This body holds a server drive's 68 contacts and passes a 60 N mating push to the board; 500,000 a year go through reflow soldering. From the middle of the tongue's root (x toward the socket, z toward the board), the standard fixes a tongue 33.43×1.23×4.9 mm, a 5.0 wide key 1.1 below it at y 5.08, arms 42.73 over and 37.2 between, and guide channels 2.7×2.4, outer walls 41.13 apart, for posts reaching x −2. Contacts enter from behind: below the tongue 0.84×0.3 at 1.27 pitch (15, four places empty, 7), on its top forty and on the key six, 0.5×0.2 at 0.8; the blades of the 24 that mate first reach x 4.4, the others x 3.9; the 1.6 thick board's underside is at z 2.5, behind x −2.6 and beside the body to x 1.4, with 1.6 wide peg holes at x −4.5, y ±19.3, and slots for 2.0×0.4 metal tabs at x −0.7, y ±24.

Reflow heat and fine contact passages call for a stiff, heat-resistant moulding: PPS-GF40.

A 2.2 back wall joins the tongue and arms. Each contact has a straight passage through it and a groove along the tongue, 0.04 wider than the blade, so slides can form them. The guide channels run on through the wall. A blind end would leave at most 0.2 of wall behind the posts. Their mouths widen into funnels to catch a misaligned socket.

The push acts below the board and tries to tip the body. Heels reach back to x −5.7 and bear up against the board. Ears at the sides carry the metal tabs, which hold the front up.

Two 1.5 pegs on the heels locate the body. If they took the whole push, each would carry 30 N on 1.77 mm², or 17 MPa. They are 1.4 high.

The model, in FreeCAD:

```python
"""Plug body."""

from math import radians, tan
import FreeCAD as App
import Part
from FreeCAD import Vector

PLUG_Z = 3.5
PLUG_W, PLUG_H, PLUG_BACK = 42.73, 5.4, 2.2
TONGUE_W, TONGUE_T, TONGUE_L, LEAD_IN = 33.43, 1.23, 4.9, 0.3
KEY_W, KEY_RISE, KEY_Y = 5.0, 1.1, 5.08
ARMS_APART, ARM_CHAMFER, ROOT_CHAMFER = 37.2, 0.6, 0.5
CHANNELS_APART, CHANNEL_W, CHANNEL_H, CHANNEL_DRAFT = 41.13, 2.7, 2.4, 0.6
FUNNEL_L, FUNNEL_W, FUNNEL_H = 1.4, 0.5, 1.0  # each mouth widens so much outward, and up and down
HEEL, EAR = (-5.7, -1.0, 17.0, 22.5), (-2.8, 1.4, 20.8, 25.6)
PEG_X, PEG_Y, PEG_D, PEG_H = -4.5, 19.3, 1.5, 1.4
TAB_X = -0.7
TAB_Y = 24.0
TAB_T = 0.4
TAB_W = 2.0
WIDE_T, FINE_T = 0.3, 0.2  # strips; the wide contacts carry the supply
WIDE, FINE = (0.84, 0.65, 0.65, WIDE_T), (0.5, 0.35, 0.35, FINE_T)
LONG = 4.4
SHORT = 3.9
WIDE_PITCH, FINE_PITCH = 1.27, 0.8
SEAT_PLAY = 0.04
SEAT_SNUG = 0.01
NEAR_RISER, FAR_RISER = -3.0, -5.4  # where the tails turn up to the board
WIDE_PINS = [f"P{n}" for n in range(15, 0, -1)] + [None] * 4 + [f"S{n}" for n in range(7, 0, -1)]
KEY_PINS = [f"E{n}" for n in range(6, 0, -1)]
BACK_PINS = [f"{row}{n}" for row, last, first in (("E", 25, 17), ("S", 28, 8), ("E", 16, 7)) for n in range(last, first - 1, -1)]
FIRST_TO_MATE = "P13 P12 P10 P7 P6 P5 P4 P3 S7 S4 S1 E9 E12 E15 S8 S11 S14 S16 S19 S22 S25 S28 E19 E22".split()
BOARD_Z = 6.0


def row(pins, pitch, middle=0.0):
    """Each pin's place across the plug."""
    return {pin: middle + (k - (len(pins) - 1) / 2) * pitch for k, pin in enumerate(pins) if pin}


def mating(places, first):
    return {pin: y for pin, y in places.items() if (pin in FIRST_TO_MATE) == first}


WIDE_Z, KEY_Z, BACK_Z = -TONGUE_T / 2, -TONGUE_T / 2 - KEY_RISE, TONGUE_T / 2 - FINE_T
SOLDER_Z = BOARD_Z - PLUG_Z
CONTACTS = {
    "Long wide contact": (WIDE, LONG, WIDE_Z, FAR_RISER, mating(row(WIDE_PINS, WIDE_PITCH), True)),
    "Short wide contact": (WIDE, SHORT, WIDE_Z, FAR_RISER, mating(row(WIDE_PINS, WIDE_PITCH), False)),
    "Key contact": (FINE, SHORT, KEY_Z, FAR_RISER, row(KEY_PINS, FINE_PITCH, KEY_Y)),
    "Long fine contact": (FINE, LONG, BACK_Z, NEAR_RISER, mating(row(BACK_PINS, FINE_PITCH), True)),
    "Short fine contact": (FINE, SHORT, BACK_Z, NEAR_RISER, mating(row(BACK_PINS, FINE_PITCH), False)),
}


def upright_edges(shape):
    return [e for e in shape.Edges if abs(e.tangentAt(e.FirstParameter).z) > 0.999]


def both_ends(shape):
    """The shape and its mirror image at the plug's other end."""
    return [shape, shape.mirror(Vector(0, 0, 0), Vector(0, 1, 0))]


def plug_blank():
    """The plug's body without its channels and contact seats."""
    # Back wall and the two guide arms
    half = [
        (-PLUG_BACK, PLUG_W / 2),
        (TONGUE_L, PLUG_W / 2),
        (TONGUE_L, ARMS_APART / 2 + ARM_CHAMFER),
        (TONGUE_L - ARM_CHAMFER, ARMS_APART / 2),
        (ROOT_CHAMFER, ARMS_APART / 2),
        (0, ARMS_APART / 2 - ROOT_CHAMFER),
    ]
    outline = half + [(x, -y) for x, y in reversed(half)]
    points = [Vector(x, y, -PLUG_H / 2) for x, y in outline + outline[:1]]
    blank = Part.Face(Part.makePolygon(points)).extrude(Vector(0, 0, PLUG_H))
    back_edges = [e for e in upright_edges(blank) if e.CenterOfMass.x < -PLUG_BACK + 0.001]
    blank = blank.makeFillet(LEAD_IN, back_edges)
    parts = []
    # Tongue and key, each with a lead-in
    for y, width, thick in ((0, TONGUE_W, TONGUE_T), (KEY_Y, KEY_W, TONGUE_T + KEY_RISE)):
        blade = Part.makeBox(TONGUE_L, width, thick, Vector(0, y - width / 2, TONGUE_T / 2 - thick))
        tip = max(blade.Faces, key=lambda f: f.CenterOfMass.x)
        parts.append(blade.makeChamfer(LEAD_IN, tip.Edges))
    # Heels and ears, their pegs and the slots for the end tabs
    for x0, x1, y0, y1 in (HEEL, EAR):
        pad = Part.makeBox(x1 - x0, y1 - y0, SOLDER_Z, Vector(x0, y0, 0))
        parts += both_ends(pad.makeFillet(LEAD_IN, upright_edges(pad)))
    slot_l, slot_w = TAB_W + SEAT_PLAY, TAB_T + SEAT_PLAY
    slot = Part.makeBox(slot_l, slot_w, SOLDER_Z, Vector(TAB_X - slot_l / 2, TAB_Y - slot_w / 2, 0))
    peg = Part.makeCylinder(PEG_D / 2, PEG_H, Vector(PEG_X, PEG_Y, SOLDER_Z))
    top = max(peg.Faces, key=lambda f: f.CenterOfMass.z)
    parts += both_ends(peg.makeChamfer(LEAD_IN, top.Edges))
    return blank.multiFuse(parts).cut(Part.makeCompound(both_ends(slot))).removeSplitter()


def guide_channels():
    """The channels that take the socket's guide posts, each with a funnel."""
    sections = []
    for x in (HEEL[0], TONGUE_L - FUNNEL_L, TONGUE_L):
        draft = x * tan(radians(CHANNEL_DRAFT))
        outward, upward = (FUNNEL_W, FUNNEL_H) if x == TONGUE_L else (draft, draft)
        inner = CHANNELS_APART / 2 - CHANNEL_W - draft
        outer = CHANNELS_APART / 2 + outward
        z = CHANNEL_H / 2 + upward
        corners = [(inner, -z), (outer, -z), (outer, z), (inner, z), (inner, -z)]
        sections.append(Part.makePolygon([Vector(x, *corner) for corner in corners]))
    channel = Part.makeLoft(sections, True, True)
    return Part.makeCompound(both_ends(channel))


def contact_seats():
    """A passage through the back wall and a groove along the tongue for each contact."""
    seats = []
    for (blade, _, _, thick), reach, z, _, pins in CONTACTS.values():
        low = z if z == BACK_Z else z - SEAT_SNUG  # the play lies over the blade's face
        width = blade + SEAT_PLAY
        for y in pins.values():
            corner = Vector(-PLUG_BACK, y - width / 2, low)
            seats.append(Part.makeBox(reach + PLUG_BACK, width, thick + SEAT_SNUG, corner))
    return Part.makeCompound(seats)


result = plug_blank().cut(guide_channels()).cut(contact_seats())
Part.show(result)
```
